Design the piston of a double-acting gripper cylinder, bore 20 mm, 7 bar, stroke 5.7 mm. Datum: its tail face, which lands on a soft ring 15 mm outside and 10 inside. A bought seal, 20 x 14 x 2.24, runs in the bore. A ring magnet, 16 x 12 x 2, must lie with its middle at 8.6 mm; above it goes a 1.5 mm rubber washer, pressed to 1.2 by a plate whose underside is at 10.8. The rod's spigot, 7.96 mm across, comes 3.7 mm through the plate with an O-ring on it. An M4 x 12 cap screw enters from the tail, its head 7 x 4, and may not stand out. With the stroke finished, an air hole in the wall faces the piston from 6.7 to 8.7 mm and must stay open. Forces: 220 N out, 141 N back. Outside switches read the magnet. We make 20,000 a year.

Aluminium 6061-T6 is light and does not disturb the magnet's field. All features are round and on one axis, so the piece is turned from bar and anodised.

The sealing part is 19.85 mm across and only 5.6 mm long, with a groove 14 mm across and 2.5 wide. It stops short of the air hole's 6.7 mm. Above it the diameter drops to an 18 mm magnet seat, so air can pass all round.

The 2 mm seat puts the magnet's middle at 5.6 + 2 + 1 = 8.6 mm. An 11.8 mm hub centres the magnet and ends at 10.8, where the plate bears on metal and the washer is squeezed by 0.3 mm.

An 8 mm socket, 4 deep, takes the spigot with 0.3 mm to spare. The screw head sinks into an 8 x 4.2 mm recess. Between them 2.6 mm of metal remains for the screw to clamp.

The model, in CadQuery:

```python
"""Piston."""

from math import radians, tan
import cadquery as cq

lead_angle = 30  # lead-in where a seal is pushed into a bore or onto the rod
edge_break = 0.3
bore_d = 20
socket_d, socket_depth = 8, 4
piston_d, piston_length, piston_land = bore_d - 0.15, 5.6, 1.5
piston_groove_d, piston_groove_width = 14, 2.5
screw_hole = 4.5
screw_recess_d = 8
screw_recess_depth = 4.2
magnet_bore = 12
magnet_height = 2
washer_thickness = 1.5
washer_squeeze = 0.3
magnet_seat_d, magnet_seat_height = 18, 2
hub_d, hub_length = magnet_bore - 0.2, magnet_seat_height + magnet_height + washer_thickness - washer_squeeze


def lead_length(rise):
    return rise / tan(radians(lead_angle))


top, c = piston_length + hub_length, edge_break

piston = (
    cq.Workplane("XY")
    .circle(piston_d / 2)
    .extrude(piston_length)
    .edges("%CIRCLE")
    .chamfer(c)
    .faces(">Z")
    .workplane()
    .circle(magnet_seat_d / 2)
    .extrude(magnet_seat_height)
    .faces(">Z")
    .workplane()
    .circle(hub_d / 2)
    .extrude(hub_length - magnet_seat_height)
    .faces(">Z")
    .edges()
    .chamfer(c)
)

# seal groove
groove = (
    cq.Workplane("XY", origin=(0, 0, piston_land))
    .circle(piston_d)
    .circle(piston_groove_d / 2)
    .extrude(piston_groove_width)
)
piston = piston.cut(groove)

piston = piston.faces(">Z").workplane().cboreHole(screw_hole, socket_d, socket_depth)
socket_lead = cq.Solid.makeCone(
    socket_d / 2, socket_d / 2 + c, lead_length(c), pnt=cq.Vector(0, 0, top - lead_length(c))
)
screw_recess = cq.Workplane("XY").circle(screw_recess_d / 2).extrude(screw_recess_depth)

result = piston.cut(cq.Workplane(obj=socket_lead)).cut(screw_recess)
```
